The slow output shaft of a sealed-for-life gear motor needs a bearing at its inner end. Heights are from the top of the steel plate that holds the bearing.

- Plate: 1.0 mm thick, with a 7.00 mm hole. A coil bobbin lies 0.1 mm below it.
- Shaft: 3.9 mm tail, ending 0.8 mm below the datum with a 0.2 mm chamfer. Its 5.6 mm shoulder must rest 1.1 mm above the datum.
- A gear wheel sweeps over the bearing at a height of 1.6 mm.
- Loads: 45 N sideways and 20 N down the shaft, at 4 to 5 rpm.
- Running play about 0.05 mm. No service; 300,000 a year.

Slow turning under load never builds an oil film, and nobody will re-oil this bearing. Sintered bronze soaked in oil carries its own supply, and pressing powder gives the shape almost finished.

The spigot is 7.06 mm across, for a 0.06 mm press fit, and 1.0 mm long, so it ends flush with the plate. A 0.2 mm chamfer leads it in.

A 9 mm flange gives the press a shoulder to stop on. It is 1.1 mm high, which sets the shaft's height, takes the thrust and leaves 0.5 mm under the passing wheel.

The bore is made 4.0 mm. Pressing in closes it by about 0.05 mm, which leaves the play asked for. The tail bears over 1.7 mm, so the pressure is 45 / (3.9 × 1.7) = 7 MPa, at a sliding speed of only 1 mm/s.

The part in OpenSCAD (millimetres):

```openscad
// Lower bush.

$fn = 96;

SHEET = 1.0;
TAIL_D = 4.0;
SEAT_D = 7.0;
SEAT_GRIP = 0.06;
SEAT_FLANGE_D = 9.0;
SEAT_H = 1.1;
TAIL_CHAMFER = 0.2;

module bush() {
    seat_r = (SEAT_D + SEAT_GRIP) / 2;

    rotate_extrude()
        polygon([
            [TAIL_D / 2, -SHEET],
            [seat_r - TAIL_CHAMFER, -SHEET],
            [seat_r, -SHEET + TAIL_CHAMFER],
            [seat_r, 0],
            [SEAT_FLANGE_D / 2, 0],
            [SEAT_FLANGE_D / 2, SEAT_H],
            [TAIL_D / 2, SEAT_H]
        ]);
}

bush();
```
